- Fairs the front of an underwater motor and covers its turning shaft end. 20 a year.
- Datum: the motor carrier's front rim, 40 mm across; distances run forward from it.
- A 17 mm spigot on the carrier stands 5 mm forward. The shaft turns inside it and ends at 6 mm.
- The carrier has two 2.3 mm pilot holes, 11 mm deep, 14.5 mm to either side of the axis.
- A 6 mm motor lead leaves 13 mm above the axis and runs straight forward.
- A fixed fin begins 46 mm ahead, and the lead runs on into it.
- Works in fresh water at a few metres a second, with knocks from weed and twigs. Removable with a screwdriver from the front.

The cone continues the carrier's 40 mm diameter for 12 mm, then rounds to a tip at 38 mm, 8 mm short of the fin. PA12 powder printing makes its bores and side notches without a tool.

A 17.4 mm recess, 8 mm deep, centres it on the spigot and leaves 2 mm ahead of the turning shaft.

Two 2.9 mm screws seat 4 mm from the rear face, so a 13 mm screw has 9 mm in the carrier. Their heads pass down 6.4 mm bores from the front. A 7 mm bore clears the lead. Where these three ways run out through the curved nose, the wall outside them would taper to a feather edge. The screws' two are therefore notched open to the side from 16 mm forward, where the wall ends blunt, and the lead's over its whole length.

The lead's 7 mm notch starts at the rear face so that the cone can be taken off. If it too started 16 mm forward, the closed bore behind it would leave the cone hanging on the lead, between carrier and fin, when its screws are out. With the notch open all the way, the cone slides 6 mm forward, clear of spigot and shaft and within the 8 mm before the fin, and drops away from the lead.

The part in CadQuery (millimetres):

```python
"""Nose cone. Origin on the axis at the carrier's front rim; z runs aft, so distances forward are negative, and y is up."""

import cadquery as cq

HUB_R = 20
NOSE_L = 38
LEAD_R = 13
NOSE_SCREW_X = 14.5
NOSE_SEAT = -4
NOSE_BORE_D, NOSE_LEAD_D, NOSE_NOTCH_Z = 6.4, 7, -16  # ways of the screws' heads and of the lead, and where the screws' open to the side
SIDES = (-1, 1)


def pair(pitch):
    return [(i * pitch / 2, 0) for i in SIDES]


nose = (
    cq.Workplane("XZ")
    .polyline([(0, -NOSE_L), (0, -8), (8.7, -8), (8.7, -0.5), (9.2, 0), (HUB_R, 0), (HUB_R, -12)])
    .radiusArc((0, -NOSE_L), 28)
    .close()
    .revolve(360, (0, 0), (0, 1))
)

lead = cq.Workplane("XY").center(0, LEAD_R).circle(NOSE_LEAD_D / 2).extrude(-NOSE_L)
bores = (
    cq.Workplane("XY", origin=(0, 0, NOSE_SEAT))
    .pushPoints(pair(2 * NOSE_SCREW_X))
    .circle(NOSE_BORE_D / 2)
    .extrude(-NOSE_L)
)
screws = cq.Workplane("XY").pushPoints(pair(2 * NOSE_SCREW_X)).circle(1.6).extrude(NOSE_SEAT)
nose = nose.cut(lead).cut(bores).cut(screws)

# notches, so that the wall outside each screw's bore ends blunt; the lead's runs from the rear face, so that the cone comes off it
screw_notches = (
    cq.Workplane("XY", origin=(0, 0, NOSE_NOTCH_Z))
    .pushPoints(pair(2 * NOSE_SCREW_X + HUB_R))
    .rect(HUB_R, NOSE_BORE_D)
    .extrude(-NOSE_L)
)
lead_notch = cq.Workplane("XY").center(0, LEAD_R + HUB_R / 2).rect(NOSE_LEAD_D, HUB_R).extrude(-NOSE_L)
nose = nose.cut(screw_notches).cut(lead_notch)

result = nose
```
